- What it does: holds the shank of a swivel lifting hook on top of its thrust bearing, and keeps rain and grit off that bearing.
- Datum: the flat seat under the bearing, z up along the shank.
- Bearing: 60 mm outside, 30 bore, z = 0 to 18. Its upper washer turns with this part and is centred by it; the lower washer, 6.25 high, stands still.
- Shank: M30 x 2, full thread from z = 18 to 40.1, end at 41.6. A 6 mm spring pin, 55 long, crosses it at z = 32.1 to lock the two together.
- Load: 108 kN in work and 540 at breaking, from thread to upper washer.
- Room: 70 mm across and up to z = 48, inside a closed loop, entered from the side.
- Outdoors, greased inside. 6,000 a year.

Everything here is round about one axis, so it is a turned part, without flats. I use 42CrMo4 bar sold at about 30 HRC: no quench follows to distort the thread. It is cross drilled together with its own shank, then powder coated outside.

It is 40 mm high. The lower 17.4 is a recess of 60.5 mm that centres the bearing, with a 2 mm wall round it. This skirt ends 0.6 mm above the seat, clear of the part that stands still, and leaves 0.25 mm round the lower washer. Water would have to climb that greased gap.

Above it, 22 mm of thread is engaged. The shear area is about π x 30 x 22 x 0.7 = 1,450 mm², or 370 MPa at 540 kN, against roughly 550. That is only 0.74 diameters, which I accept for a low nut. The upper body steps in to 56.5 mm, so the 55 mm pin stays inside it.

The model, in CadQuery:

```python
"""Shank nut. Its skirt centres the bearing and covers it like a bell, closely round the lower washer, against rain and grit. The origin is the middle of the skirt's rim."""

import cadquery as cq

EDGE = 0.5
BEARING_D = 60
BEARING_H = 18
NUT_D, NUT_H, SKIRT_D, SKIRT_H, STEP_H, STEP_R = 56.5, 40, 64.5, 21.5, 3, 2
SKIRT_GAP = 0.6
THREAD_D = 30
PIN_D = 6
PIN_H = 31.5
RECESS_D, RECESS_H = BEARING_D + 0.5, BEARING_H - SKIRT_GAP  # takes the bearing 89306

nut = (
    cq.Workplane("XZ")
    .polyline([
        (RECESS_D / 2, 0), (SKIRT_D / 2, 0), (SKIRT_D / 2, SKIRT_H), (NUT_D / 2, SKIRT_H + STEP_H), (NUT_D / 2, NUT_H),
        (THREAD_D / 2, NUT_H), (THREAD_D / 2, RECESS_H), (RECESS_D / 2, RECESS_H),
    ])
    .close()
    .revolve(360, (0, 0, 0), (0, 1, 0))
    .edges(cq.selectors.BoxSelector((-1, -1, SKIRT_H - 1), (1, 1, SKIRT_H + STEP_H + 1)))
    .fillet(STEP_R)
    .faces("<Z or >Z").edges()
    .chamfer(EDGE)
)
pin = cq.Workplane("XZ", origin=(0, 0, PIN_H)).circle(PIN_D / 2).extrude(SKIRT_D / 2, both=True)

result = nut.cut(pin)
```
